The fixed half of a small outrunner motor: it holds the stator and both bearings, and bolts to a quadcopter. Heights are from its mounting face, in mm.

- Mount: M3 screws from below on a 16 × 19 cross, entering 3.2; a central bore of 8.7 to locate in. On the front motors the tip of one M2.5 screw stands 0.3 up out of the mount, 10.5 from the axis and 33° from the line of the 16 mm pair.
- Stator: 22 across, 4 high, bore 9, its underside at 5.7. The winding hangs down to 4.1.
- Three 1.5 mm leads leave sideways, 1.7 up.
- Two 683 bearings (3 × 7 × 3): top face of the upper at 9.7, bottom face of the lower at −0.6. Lift pushes the lower one upward.
- The rotor's ring is 27.9 across, its lower edge at 5.3. It turns at 14,300 rpm.
- Load: 4.5 N lift, 0.07 N m torque. The coils need air.
- 8,000 a year.

Nearly everything here is round and must run true to the bearings, so it is turned from 6061 bar, and the windows are milled afterwards.

A central tube, 8.96 mm outside, takes the stator with room for glue. The torque puts 70 / 4.48 = 16 N on a bond of about 104 mm² below the tube's lead-in, or 0.15 MPa. A step 11 mm across sets the stator's height.

The bearings enter from opposite ends into 6.99 mm seats. A 6 mm bore between them leaves a shoulder for each. The lower one is pushed up against its shoulder, so lift goes into metal and not into a press fit.

The floor is 3.2 mm thick, which the screws fill, and stays 0.9 mm below the winding. The rim stops at 5 mm, 0.3 mm short of the turning ring.

Four windows 8 mm wide are cut through floor and rim between the screw holes. They let in air, and the leads leave by one. On the front motors another takes the screw tip, about 0.6 mm clear of its wall. An 8.5 mm spigot centres the base.

CAD program (CadQuery, mm):

```python
"""Motor base."""

import cadquery as cq

M3 = 3
BREAK = 0.3  # lead-in at both ends, inside and out
MOTOR_HOLES = [(9.5, 0), (0, 8), (-9.5, 0), (0, -8)]  # the 16 x 19 mm M3 cross of 22 mm motors
MOTOR_D = 27.9
BASE_H, BASE_FLOOR, BASE_RIM_D, BASE_EDGE = 5, 3.2, 25.4, 0.6
SPIGOT_D, SPIGOT_H = 8.5, 0.6
VENT_W, VENT_H, VENT_FROM = 8, 3.4, 6
STATOR_H = 4
STATOR_Z = 5.7
STATOR_BORE = 9
GLUE_PLAY = 0.04
TUBE_TOP, SHOULDER_D, TUBE_BORE = STATOR_Z + STATOR_H, 11, 6
BEARING_D = 7
BEARING_W = 3
BEARING_SEAT_D = BEARING_D - 0.01  # N7; each bearing lies between its shoulder and the rotor
BEARING_Z = (-SPIGOT_H, TUBE_TOP - BEARING_W)


def turned(profile):
    """The half section through points (r, z), to be revolved about z."""
    return cq.Workplane("XZ").polyline(profile).close()


TUBE_R = (STATOR_BORE - GLUE_PLAY) / 2
BASE_OUTSIDE = [(SPIGOT_D / 2, -SPIGOT_H), (SPIGOT_D / 2, 0), (MOTOR_D / 2 - BASE_EDGE, 0), (MOTOR_D / 2, 3 * BASE_EDGE), (MOTOR_D / 2, BASE_H),
                (SHOULDER_D / 2, BASE_H), (SHOULDER_D / 2, STATOR_Z), (TUBE_R, STATOR_Z), (TUBE_R, TUBE_TOP)]

seat, lower = BEARING_SEAT_D / 2, BEARING_Z[0] + BEARING_W
seats = [(seat, TUBE_TOP), (seat, BEARING_Z[1]), (TUBE_BORE / 2, BEARING_Z[1]), (TUBE_BORE / 2, lower), (seat, lower), (seat, -SPIGOT_H)]

part = (
    turned([*BASE_OUTSIDE, *seats])
    .revolve(360, (0, 0, 0), (0, 1, 0))
    .faces("<Z or >Z")
    .edges()
    .chamfer(BREAK)
)
trough = (
    cq.Workplane("XY", origin=(0, 0, BASE_FLOOR))
    .circle(BASE_RIM_D / 2)
    .circle(SHOULDER_D / 2)
    .extrude(BASE_H)
)
vents = (
    cq.Workplane("XY")
    .polarArray(VENT_FROM + MOTOR_D / 2, 45, 360, 4)
    .slot2D(MOTOR_D, VENT_W)
    .extrude(VENT_H)
)
holes = cq.Workplane("XY").pushPoints(MOTOR_HOLES).circle(M3 / 2).extrude(BASE_FLOOR)

result = part.cut(trough).cut(vents).cut(holes)
```
